A standard servo's own horn moves a pushrod, and this part backs the horn and adds a second rod position 30 mm from the shaft. Heights are measured along the shaft from the servo's ear seat. The servo's collar ends at 12.5 mm. The horn has a 7.4 mm hub from 13 to 17.5 mm and a lever from 14.5 to 17.5 mm, tapering to a 5 mm round tip centred 19 mm out. An M2.5 screw enters the shaft from outside. A second M2.5 screw, through the horn's tip, holds the rod's ball on the servo side, on a 6 mm washer at 14.5 mm. At stall the rod loads that ball with up to 23 N. Use is dry and indoors, and five are wanted each year.

The bought horn already has the fine spline, so I leave the spline there and let the horn into the back of a larger lever. The pocket is 0.2 mm wider than the horn and leaves a 1 mm roof over it. The centre screw and the ball's screw clamp both pieces together.

The lever is 4 mm thick and tapers from 9.5 mm at the hub to 5.5 mm at the tip, which leaves just under 1 mm of wall beside the horn. Its hub steps 1.5 mm toward the servo to wrap the horn's hub, and still clears the collar by 0.5 mm.

Holes of 2.7 mm pass the two screws, and a 2.5 mm spare hole at 30 mm gives the second position, to be opened out when it is used.

I print it solid in PETG on its flat outer face, in 0.1 mm layers. The pocket then faces up and needs no support.

The model, in FreeCAD:

```python
"""Yaw arm."""

import math
import FreeCAD as App
import Part
from FreeCAD import Vector

ARM_HUB_D, ARM_HUB_Z, ARM_HUB_END, ARM_TOP = 9.5, 13, 3.5, 18.5
ARM_Z = 14.5
ARM_L = 30
ARM_TIP_D = 5.5
ARM_R = 19
ARM_SPARE_HOLE = 2.5
HORN_HUB_D, HORN_TIP_D, HORN_TOP, HORN_PLAY = 7.4, 5, 17.5, 0.2  # the servos' own horns, their outer holes opened for M2.5
ARM_SCREW_HOLE = 2.7
LINK_HOLE = 2.7


def lever(length, hub_d, tip_d, bottom, top):
    """A tapered lever along x, round at both ends."""
    lean = math.asin((hub_d - tip_d) / 2 / length)
    hub, tip = [Vector(x + d / 2 * math.sin(lean), d / 2 * math.cos(lean), bottom) for x, d in ((0, hub_d), (length, tip_d))]
    hub_low, tip_low = Vector(hub.x, -hub.y, bottom), Vector(tip.x, -tip.y, bottom)
    outline = Part.Wire([
        Part.LineSegment(hub, tip).toShape(),
        Part.Arc(tip, Vector(length + tip_d / 2, 0, bottom), tip_low).toShape(),
        Part.LineSegment(tip_low, hub_low).toShape(),
        Part.Arc(hub_low, Vector(-hub_d / 2, 0, bottom), hub).toShape(),
    ])
    return Part.Face(outline).extrude(Vector(0, 0, top - bottom))


arm = lever(ARM_L, ARM_HUB_D, ARM_TIP_D, ARM_Z, ARM_TOP)
for x, d in ((0, ARM_SCREW_HOLE), (ARM_R, LINK_HOLE), (ARM_L, ARM_SPARE_HOLE)):
    arm = arm.cut(Part.makeCylinder(d / 2, ARM_TOP - ARM_Z + 2, Vector(x, 0, ARM_Z - 1)))

# the hub steps out toward the servo
hub = lever(ARM_L, ARM_HUB_D, ARM_TIP_D, ARM_HUB_Z, ARM_Z)
hub = hub.common(Part.makeBox(ARM_HUB_D + ARM_HUB_END, 2 * ARM_HUB_D, ARM_TOP - ARM_HUB_Z + 1,
                              Vector(-ARM_HUB_D, -ARM_HUB_D, ARM_HUB_Z - 1)))
arm = arm.fuse(hub).removeSplitter()

# pocket for the servo's horn; the centre screw and the ball's screw clamp both together
arm = arm.cut(lever(ARM_R, HORN_HUB_D + HORN_PLAY, HORN_TIP_D + HORN_PLAY, ARM_HUB_Z, HORN_TOP))

result = arm.removeSplitter()
Part.show(result)
```
